Design the running surface on which nine bronze piston shoes slide in an axial piston pump; it sits on a swash plate of ductile iron that tilts by up to 16.6 degrees but doesn't turn. From the tilt centre, measured square to the swash plate, the shoes' soles run at 16 mm and the iron face that supports the part lies at 21 mm, with a 74 mm bore, 5 mm deep, to locate it. The shoes are 34 mm across, their centres pass between 52 and 54.3 mm from the middle at about 10 m/s, and a turning ball of 34 mm radius round the tilt centre reaches through the middle; five shoes at a time press with 98 kN in all along the shaft, mostly through oil films at up to 343 bar; mineral oil, -20 to 95 °C; two a pump, 3,000 a year.

The shoes need a hard, very flat track, which is easier to make on a plain disc than on the iron casting. The disc is turned from 31CrMoV9, nitrided and lapped on its running face.

A shoe reaches out to 54.3 + 17 = 71.3 mm, so the disc is 144 mm across and still flat at 71.5 mm inside its chamfer. Inward a shoe reaches 35 mm. The 66 mm hole ends at 33 mm, so the sole never hangs over an edge and loses its oil. The turning ball is 30 mm in radius at the level of the track, which leaves 3 mm round it.

The disc is 5 mm thick and lies on the iron, which takes the 98 kN. A spigot of 74.04 mm is pressed into the 74 mm bore and holds the disc without screws, whose heads would break the track. It is 4.5 mm long in a 5 mm seat, so the disc rests on its broad back.

The model, in FreeCAD:

```python
"""Shoe plate."""

import FreeCAD as App
import Part
from FreeCAD import Vector

SOLE = 16
SHOE_PLATE_THICK = 5


def land(d, start, end, edge=0.5):
    """A diameter with a chamfer at each end."""
    return [(d - 2 * edge, start), (d, start + edge), (d, end - edge), (d - 2 * edge, end)]


def plain(d, start, end):
    return [(d, start), (d, end)]


def turn(outside, inside):
    """Revolves a turned outline about z."""
    points = [Vector(d / 2, 0, z) for d, z in outside + inside[::-1]]
    section = Part.Face(Part.makePolygon(points + points[:1]))
    return section.revolve(Vector(0, 0, 0), Vector(0, 0, 1), 360)


SWASH_FACE = SOLE + SHOE_PLATE_THICK
PLATE_SEAT_D = 74
SHAFT_HOLE_D = 66

result = turn(land(144, SOLE, SWASH_FACE) + plain(PLATE_SEAT_D + 0.04, SWASH_FACE, SWASH_FACE + 4)
              + [(PLATE_SEAT_D - 1, SWASH_FACE + 4.5)], plain(SHAFT_HOLE_D, SOLE, SWASH_FACE + 4.5))
Part.show(result)
```
